Fresh zinc castings, up to 180 g and still hot, must slide out of our machine's drop pit into a 250 mm high box at the front. The first ones are medallions 40 mm across. Heights are from the ground, depths from the front wall's outer face, widths from the pit's left wall.

- A slide drops them at 709 mm height, 62 mm from the left, anywhere between 153 and 367 mm deep. They fly to the right.
- Two steel bars, 40 by 10 mm, cross the 458 mm wide pit. Their tops lie in a plane that rises inward at 35° from 340 mm height at the front wall. Their centres are 34 and 439 mm up that slope.
- The wall's opening runs from 6 to 406 mm across and from 156 to 600 mm high.
- A counting flap, 290 mm wide and centred at 201 mm, hangs 9 mm in front of the wall down to 344 mm.

Release agent drips in. 100 a year.

The castings need one smooth path from under the slide, past the flap, to a point over the box. A folded tray of 3 mm S235, laser-cut and welded to the two bars, gives that without a joint in the floor.

It is 310 mm wide outside. The left side's inner face is 13 mm behind the slide's end, so nothing drops beside it, and the 304 mm inside leave the flap 7 mm at each edge. The length of 540 mm takes the floor 25 mm past the deepest place where a casting can fall.

The sides rise 42 mm above the floor, so a 40 mm medallion on its edge stays in. Near the front they taper down.

The front edge is folded down into an upright lip of 24 mm. Drips fall from it into the box and can't creep back under the floor. Its lower edge is 281 mm up, 31 mm above the box. The lip is 298 mm wide and stops short of the side bends, so the corners fold freely.

The part in OpenSCAD (millimetres):

```openscad
// Chute, drawn with its floor level: x runs to the right, y up the 35 degree slope and z square to the floor.
// The origin is midway across, where the floor's underside meets the back of the lip: in the machine
// 201 mm from the pit's left wall, 50 mm in front of the front wall's outer face and 305 mm above the ground.

$fn = 96;

CHUTE_W = 310;
CHUTE_L = 540;
CHUTE_T = 3;
CHUTE_LIP = 24;
CHUTE_SLOPE = 35;

eps = 0.01;
half = CHUTE_W / 2;
lip = CHUTE_LIP * [-sin(CHUTE_SLOPE), -cos(CHUTE_SLOPE)];

function unit(v) = v / norm(v);

// Points of the arc of radius r that rounds corner b between a and c.
function rounded(a, b, c, r) =
    let (
        u = unit(a - b),
        v = unit(c - b),
        h = acos(u * v) / 2,
        centre = b + unit(u + v) * r / sin(h),
        from = b + u * r / tan(h) - centre,
        start = atan2(from[1], from[0]),
        sweep = (180 - 2 * h) * sign(cross(b - a, c - b)),
        n = ceil($fn * abs(sweep) / 360)
    )
    [for (i = [0:n]) let (w = start + sweep * i / n) centre + r * [cos(w), sin(w)]];

// A closed outline; the third number at a corner is its radius.
module outline(corners) {
    n = len(corners);
    p = [for (c = corners) [c[0], c[1]]];
    polygon([
        for (i = [0:n - 1])
            each corners[i][2] > 0
                ? rounded(p[(i + n - 1) % n], p[i], p[(i + 1) % n], corners[i][2])
                : [p[i]]
    ]);
}

// Sheet bent along a line, with the metal to its left and an inner radius of one thickness.
module folded(line, t) {
    r = t;
    last = len(line) - 1;
    lefts = [for (i = [0:last - 1]) let (d = unit(line[i + 1] - line[i])) [-d[1], d[0]]];
    bends = [
        for (i = [0:last])
            let (
                before = lefts[max(i - 1, 0)],
                after = lefts[min(i, last - 1)],
                q = line[i] + (before + after) * t / (1 + before * after),
                turn = cross(before, after),
                radii = abs(turn) < 1e-6 ? [0, 0] : turn > 0 ? [r + t, r] : [r, r + t]
            )
            [[line[i][0], line[i][1], radii[0]], [q[0], q[1], radii[1]]]
    ];
    outline(concat(
        [for (i = [0:last]) bends[i][0]],
        [for (i = [last:-1:0]) bends[i][1]]
    ));
}

// Profile in y and z, centred along x.
module prism_x(width) {
    rotate([90, 0, 90])
        translate([0, 0, -width / 2])
            linear_extrude(width) children();
}

// Profile in x and z, from y0 to y1.
module prism_y(y0, y1) {
    translate([0, y1, 0])
        rotate([90, 0, 0])
            linear_extrude(y1 - y0) children();
}

union() {
    difference() {
        prism_y(2 * CHUTE_T, CHUTE_L)
            folded([[-half, 45], [-half, 0], [half, 0], [half, 45]], CHUTE_T);
        prism_x(CHUTE_W + 2 * eps)
            polygon([[0, 20], [40, 45], [40, 45 + eps], [0, 45 + eps]]);
    }
    prism_x(CHUTE_W - 4 * CHUTE_T)
        folded([lip, [0, 0], [CHUTE_L, 0]], CHUTE_T);
}
```
